The upper front cover of a cleaning robot holds forward-looking sensors and pulls off by hand to reach the electronics. Datum: centre plane x = 0, floor z = 0, y rearward.

- Frame face at y = -203, with sockets for 6 mm ball studs at x = ±170, z = 608 and x = ±80, z = 574. The studs' seats lie 3 mm ahead of it. Their shanks are 9 mm long, with a 4.2 mm thread-forming thread.
- The surrounding skin lies at y = -243 at z = 450 and y = -231 at z = 640. The skin below ends at z = 449 in the middle and about 570 at the sides; side skins start near y = -121; the lid's edge is near z = 637.
- Two oval ultrasonic sensors, 58 x 30, at x = ±125, z = 607, and a 20 mm camera at x = 0, z = 468. They push in from the front in rubber sleeves that grip 12 mm deep.
- A depth camera, 84 x 18 x 20, faces 40 degrees downward from (0, -238, 600) and needs a 78 x 13 opening.
- Nothing ahead of y = -280.
- Knocks, wiping with cleaner. 1,500 a year.

The cover must hold three sensors firmly, hide a fourth and take knocks, so it is injection moulded in polycarbonate with a 3 mm wall. A polished tool gives the gloss directly.

The sleeves need 12 mm of depth and the wall gives 3, so a collar runs 9 mm on behind each sensor. A step 6 mm below the face, 1 mm wide all round, takes the push when a sensor is pressed or knocked.

The depth camera's face stands ahead of the skin. A hood therefore swells out to y = -250, with the 78 x 13 slot through it.

Four tapered bosses reach back to the stud seats, with pilot holes, 3.6 mm at the mouth, in which the studs cut their thread. That is about 0.85 of the 4.2 mm thread, which polycarbonate wants. A 3.35 mm hole, 0.8 of the thread, suits ABS, but polycarbonate may crack round it, the sooner where cleaner gets in. The boss walls are 2.6 to 2.8 mm thick at the root, on a 3 mm skin where about 60% of that is usual, and over a plain root sink marks would show in the gloss. So a groove 1 mm deep and about 2 mm wide runs round each root, and the hole goes 1 mm into the skin, which leaves 2 mm at both, and none breaks through in front. Groove and hole end parallel to the skin: at the outer bosses it slopes by 14 degrees, and a groove cut square would leave less than 1 mm on one side. The first mouldings must still be looked over for any sink that is left. Bosses, collars and slot all run along y, so the mould opens that way without slides. Inside corners at the collars are rounded to 1 mm.

The model, in FreeCAD:

```python
"""Visor."""

import math
import FreeCAD as App
import Part
from FreeCAD import Vector

WALL = 3  # all moulded shells
SEAM = 0.8  # gap between two shells
NOSE_BOW, SIDE_BOW, TAIL_BOW = 1300, 4000, 2000  # radii of front, sides and back in plan
SHELL_PLANS = {240: (-272, 267, 268, 120, 88, -20), 560: (-238, 253, 254, 102, 80, -20)}  # by height
VISOR_PLANS = {450: (-243, 247, 250, 102, 78, -20), 640: (-231, 245, 248, 95, 78, -20)}
SHOULDER = [(0, 449), (0.25, 449), (0.5, 449), (0.7, 449), (0.82, 450), (0.92, 455), (1, 464), (1.1, 481), (1.2, 499),
            (1.3, 515), (1.45, 535), (1.6, 550), (1.8, 562), (2, 569), (2.1, 573), (2.25, 578), (2.5, 586), (2.75, 594),
            (2.9, 599), (3, 602), (3.2, 605), (3.4, 607), (3.6, 608), (3.8, 609), (4, 609), (4.2, 609), (4.6, 609), (5, 609)]
SLOT_TOP = 241
BRIM_Z = 643
CROWN_Z = 694
TOP_TILT = 1.6  # the top falls toward the front
FRONT_SEAM = ((-135, SLOT_TOP), (-121, 570))  # two points (y, z) of each upright seam
BROW = [(-227, 102, 80, 581, 644, 26), (-232, 88, 68, 586.5, 637, 23), (-237, 79, 61, 592.5, 629, 19), (-243, 71, 56, 599.5, 621, 14), (-250, 57, 51, 608, 613, 4)]
OVAL_L = 58
OVAL_H = 30
LENS_D = 20
OVAL_X, OVAL_Z, LENS_Z = 125, 607, 468
WINDOW_L = 78
WINDOW_H = 13
BROW_WINDOW_Z = 599.5
FAR = 800  # beyond the product
DRAFT = 1


def circles(front, half, rear, nose_r, tail_r, waist):
    """The five circles (centre, radius) of half a plan: front, corner, side, corner, back."""
    nose, side, tail = (Vector(0, front + NOSE_BOW, 0), NOSE_BOW), (Vector(half - SIDE_BOW, waist, 0), SIDE_BOW), (Vector(0, rear - TAIL_BOW, 0), TAIL_BOW)
    return [nose, touching(nose, side, nose_r), side, touching(side, tail, tail_r), tail]


def touching(first, second, r):
    """The circle of radius r that joins two others; a negative r curves inward."""
    (a, ra), (b, rb) = first, second
    ra, rb, gap = abs(ra - r), abs(rb - r), (b - a).Length
    along, way = (ra * ra - rb * rb + gap * gap) / (2 * gap), (b - a) * (1 / gap)
    return a + way * along + Vector(-way.y, way.x, 0) * math.sqrt(ra * ra - along * along), r


def on_arc(chain, k, part, inset=0):
    """The point that lies that part of the way along the arc of circle k, between its neighbours."""
    centre, r = chain[k]
    ends = [(c - centre) * (1 if r > other else -1) for c, other in (chain[k - 1], chain[(k + 1) % len(chain)])]
    a, b = (math.atan2(v.y, v.x) for v in ends)
    turn = a + part * ((b - a + math.pi) % math.tau - math.pi)
    return centre + Vector(math.cos(turn), math.sin(turn), 0) * (r - inset)


def both_sides(half):
    return half + [(Vector(-c.x, c.y, 0), r) for c, r in half[3:0:-1]]


def spot(plans, u, z, inset=0):
    """The point at station u and height z of the surface through two plans; u < 0 lies on the right side."""
    k = min(int(abs(u)), 4)
    part = abs(u) - k
    part = {0: 0.5 + part / 2, 4: part / 2}.get(k, part)
    (z0, low), (z1, high) = plans.items()
    a, b = (on_arc(both_sides(circles(*p)), k, part, inset) for p in (low, high))
    p = a + (b - a) * ((z - z0) / (z1 - z0))
    return Vector(math.copysign(p.x, u), p.y, z)


def girdle(point):
    """A closed curve through point(u, edge) of every station. It starts at the back."""
    stations = [(-u, edge) for u, edge in SHOULDER[:0:-1]] + SHOULDER[:-1]
    foot = [spot(SHELL_PLANS, u, SLOT_TOP) for u, _ in stations]
    run = [0.0]
    for a, b in zip(foot, foot[1:] + foot[:1]):
        run.append(run[-1] + (b - a).Length)
    curve = Part.BSplineCurve()
    curve.interpolate(Points=[point(*row) for row in stations], PeriodicFlag=True, Parameters=run)
    return Part.Wire([curve.toShape()])


def level(plans, z, inset=0):
    return lambda u, edge: spot(plans, u, z, inset)


def lofted(points):
    return Part.makeLoft([girdle(point) for point in points], True, True)


def band_body(inset=0):
    """The skin all round the robot from which the visor is cut; with an inset, the room in it, which is open below."""
    if inset:
        return lofted([level(VISOR_PLANS, 400, inset), level(VISOR_PLANS, CROWN_Z + 10, inset)])
    edge = [lambda u, e, k=k: spot(VISOR_PLANS, u, e + 1.5 * SEAM, k) for k in (30, 0)]
    return lofted([level(VISOR_PLANS, 670, 40), *edge, level(VISOR_PLANS, CROWN_Z)])


def rounded_wire(corners):
    """A closed wire through (point, radius) corners."""
    arcs = []
    for i, (p, r) in enumerate(corners):
        a = (corners[i - 1][0] - p).normalize()
        b = (corners[(i + 1) % len(corners)][0] - p).normalize()
        half = a.getAngle(b) / 2
        middle = (a + b).normalize()
        trim = r / math.tan(half)
        arcs.append((p + a * trim, p + middle * (r / math.sin(half) - r), p + b * trim))
    edges = []
    for arc, following in zip(arcs, arcs[1:] + arcs[:1]):
        edges.append(Part.LineSegment(arc[2], following[0]).toShape())
        edges.append(Part.Arc(*following).toShape())
    return Part.Wire(edges)


def brow_body(inset=0):
    """The hood over the upper depth camera."""
    wires = []
    for y, below, above, z0, z1, r in BROW:
        y += 1.35 * inset
        wires.append(rounded_wire([(Vector(-below, y, z0), r / 12), (Vector(below, y, z0), r / 12), (Vector(above, y, z1), r), (Vector(-above, y, z1), r)]))
    return Part.makeLoft(wires, True, False, False, 8)


TOP_FRONT = -203
BOSS_D, PILOT_D = 8.4, 3.6  # for the studs' 4.2 mm thread-forming shanks, in polycarbonate
GROOVE_D, GROOVE_R, ROOT_SKIN = BOSS_D + 5, 0.4, 2  # groove round each boss's root, against sink marks; the skin left under it and under the hole
CATCH_RISE = 3
VISOR_CATCHES = [(s * x, TOP_FRONT, z) for s in (-1, 1) for x, z in ((170, 608), (80, 574))]
VISOR_SEATS = [Vector(x, y - CATCH_RISE, z) for x, y, z in VISOR_CATCHES]
X = Vector(1, 0, 0)
Y = Vector(0, 1, 0)


def rod(at, d, length, draft):
    """A round bar from a point toward the front; with draft it widens as it goes."""
    return Part.makeCone(d / 2, d / 2 + length * math.tan(math.radians(draft)), length, at, -Y)


def across(points, x0=-FAR, x1=FAR):
    """The prism along x of a (y, z) outline."""
    corners = [Vector(x0, y, z) for y, z in points]
    return Part.Face(Part.makePolygon(corners + corners[:1])).extrude(X * (x1 - x0))


def slot(at, length, height, depth, draft):
    """A slot drawn out from a point toward the front; with draft it widens as it goes."""
    a = (length - height) / 2
    wires = []
    for along in (0, depth):
        r = height / 2 + along * math.tan(math.radians(draft))
        centre = at - Y * along
        p1, p2 = centre + Vector(-a, 0, -r), centre + Vector(a, 0, -r)
        p3, p4 = centre + Vector(a, 0, r), centre + Vector(-a, 0, r)
        wires.append(Part.Wire([
            Part.LineSegment(p1, p2).toShape(),
            Part.Arc(p2, centre + X * (a + r), p3).toShape(),
            Part.LineSegment(p3, p4).toShape(),
            Part.Arc(p4, centre - X * (a + r), p1).toShape(),
        ]))
    return Part.makeLoft(wires, True, True)


def reach(body, at):
    """How far it is from a point inside a body to its surface, toward the front."""
    ray = Part.makeLine(at, at - Y * FAR)
    return min(d for v in ray.common(body).Vertexes if (d := at.y - v.Point.y) > 0.001)


def seam(line, z, shift=0):
    """The point (y, z) of an upright seam at that height."""
    (y0, z0), (y1, z1) = line
    return y0 + (y1 - y0) * (z - z0) / (z1 - z0) + shift, z


def brim(y):
    """The point (y, z) of the visor's top edge."""
    return y, BRIM_Z - SEAM + y * math.tan(math.radians(TOP_TILT))


def inside_corners(part):
    """The edges where two faces of a piece meet in a sharp inside corner."""
    corners = []
    for edge in part.Edges:
        faces = part.ancestorsOfType(edge, Part.Face)
        if len(faces) != 2:
            continue
        middle = edge.valueAt((edge.FirstParameter + edge.LastParameter) / 2)
        a, b = (face.normalAt(*face.Surface.parameter(middle)) for face in faces)
        # a step up from one face and into the other stays in the material only at an inside corner
        if a.getAngle(b) > math.radians(60) and part.isInside(middle + (a - b) * 0.05, 1e-6, False):
            corners.append(edge)
    return corners


def blunt(body, way, r):
    """A body with the edges of the end that faces that way rounded."""
    end = max(body.Faces, key=lambda face: face.CenterOfMass.dot(way))
    return body.makeFillet(r, end.Edges)


def sunk(at, d, deep):
    """A core that runs from a seat into the skin and ends where the deeper room does; it narrows as it goes."""
    return rod(at, d, reach(deep, at) + 10, -DRAFT / 2).common(deep).Solids[0]


HALF = SEAM / 2
COLLAR, COLLAR_WALL, COLLAR_R = 9, 2, 1  # round each sensor, behind the shell


def collar(face, length, height):
    return plug(face + Y * (WALL + COLLAR), length + 2 * COLLAR_WALL, height + 2 * COLLAR_WALL, 30)


SEAT_DEPTH, SEAT_STEP, SEAT_R = 6, 2.4, 0.4  # SEAT_R: the corner of a seat, inside the gap round what lies in it


def plug(at, length, height, depth, draft=0.8):
    return slot(at, length, height, depth, draft) if length > height else rod(at, length, depth, draft)


def socket(face, length, height):
    """The hole in a collar; its step bears a push on the sensor."""
    inner = plug(face + Y * (WALL + COLLAR + 4), length - SEAT_STEP, height - SEAT_STEP, WALL + COLLAR + 4 - SEAT_DEPTH)
    return inner.fuse(blunt(plug(face + Y * SEAT_DEPTH, length - 0.1, height - 0.1, 20), Y, SEAT_R))


def visor_fittings(room):
    """Face, length and height of the two ultrasonic inserts and the camera."""
    fittings = []
    for x, z, l, h in ((OVAL_X, OVAL_Z, OVAL_L, OVAL_H), (-OVAL_X, OVAL_Z, OVAL_L, OVAL_H), (0, LENS_Z, LENS_D, LENS_D)):
        at = Vector(x, -200, z)
        fittings.append((at - Y * (reach(room, at) + WALL), l, h))
    return fittings


def brow_window():
    return slot(Vector(0, -225, BROW_WINDOW_Z), WINDOW_L, WINDOW_H, 40, DRAFT)


keep = across([(-FAR, 0), seam(FRONT_SEAM, 0, -HALF), brim(seam(FRONT_SEAM, BRIM_Z, -HALF)[0]), brim(-FAR)])
outer = band_body().fuse(brow_body())
band_room = band_body(WALL)
room = band_room.fuse(brow_body(WALL))
deep = band_body(ROOT_SKIN)
fittings = visor_fittings(band_room)

# screw bosses stand on the seats, with a groove round each root
bosses = [rod(at, BOSS_D, reach(room, at) + 10, DRAFT / 2) for at in VISOR_SEATS]
collars = [collar(*fitting) for fitting in fittings]
room = room.fuse([blunt(sunk(at, GROOVE_D, deep), -Y, GROOVE_R) for at in VISOR_SEATS])
room = room.cut(bosses + collars)

visor = outer.common(keep).cut(room).Solids[0]
visor = visor.makeFillet(COLLAR_R, inside_corners(visor))
visor = visor.cut([sunk(at, PILOT_D, deep) for at in VISOR_SEATS])
for fitting in fittings:
    visor = visor.cut(socket(*fitting))
visor = visor.cut(brow_window())

result = visor
Part.show(result)
```
